Beside a pump's rotor, a silicone air line must be gripped on each side so that it cannot creep; this piece is the fixed half of the grip. Its datum is the centre of its foot on the 5 mm pump plate, which has a 3.1 mm hole at (4, 0) and a 2.2 mm hole at (0.6, 2.9). The 4.0 mm tube must rest 24 mm above the plate. A sprung jaw closes on it from above: its 5.8 mm square stem, centred at (-3, 0), reaches down to 17.5 mm, and a 2.9 mm screw continues to a 5.5 mm head, whose upper side lies at 5.5 mm. The jaw lifts 3 mm and no further. A spring, 4.1 mm outside, sits around the screw from its head up to 16 mm and pulls with 5 N, or 9.5 N when lifted. The rotor is 50 mm in diameter, its axis at (-27, -22.5) from one block and (-27, 22.5) from the other. Each pump has two, so 200 are needed a year.

Most of this piece is a stepped hole, square at one end and round at the other. Sintered PA12 forms it directly, with no mould and hardly any machining. It is tumbled, and dyed black because it is handled.

The block measures 14.5 x 9.5 x 24 mm, which puts the tube at its height and clears the rotor by about 1.5 mm.

At the top, a 6.4 mm square pocket guides the jaw's stem and stops it from turning. The 0.3 mm of play on each side suits sintered faces. Below it a 3.2 mm hole passes the screw, and a 4.4 mm bore holds the spring, which bears on its end at 16 mm. From the foot up to 8.5 mm the bore is 6 mm wide: the screw's head rises 3 mm in it and meets the step, which ends the lift.

A self-tapping screw through the plate grips in a 2.3 mm pilot hole, 10 mm deep. A 2 mm peg in the plate's second hole keeps the block from twisting. Both long sides have a recess 1 mm deep.

The part in build123d (millimetres):

```python
"""Retainer."""

from build123d import *

ON, UNDER = (Align.CENTER, Align.CENTER, Align.MIN), (Align.CENTER, Align.CENTER, Align.MAX)
CUT = Mode.SUBTRACT
RETAINER = (14.5, 9.5, 24)
JAW_TRAVEL = 3
STEM_X, STEM_FOOT, JAW_HEAD, JAW_SEAT, RETAINER_SCREW, RETAINER_PEG = -3, 17.5, 5.5, 16, (4, 0), (0.6, 2.9)
STEM = 5.8

with BuildPart() as body:
    Box(*RETAINER, align=ON)
    with Locations((STEM_X, 0)):  # screw head, spring and stem
        for d, h in ((6, JAW_HEAD + JAW_TRAVEL), (4.4, JAW_SEAT), (3.2, STEM_FOOT)):
            Cylinder(d / 2, h, align=ON, mode=CUT)
    with Locations((STEM_X, 0, STEM_FOOT - 0.4)):
        Box(STEM + 0.6, STEM + 0.6, 10, align=ON, mode=CUT)
    with Locations(RETAINER_SCREW):
        Cylinder(1.15, 10, align=ON, mode=CUT)
    with Locations(RETAINER_PEG):
        Cylinder(1, 2.5, align=UNDER)
    with Locations([(1, s * RETAINER[1] / 2, 12.5) for s in (-1, 1)]):
        Box(8, 2, 9, mode=CUT)

result = body.part
```
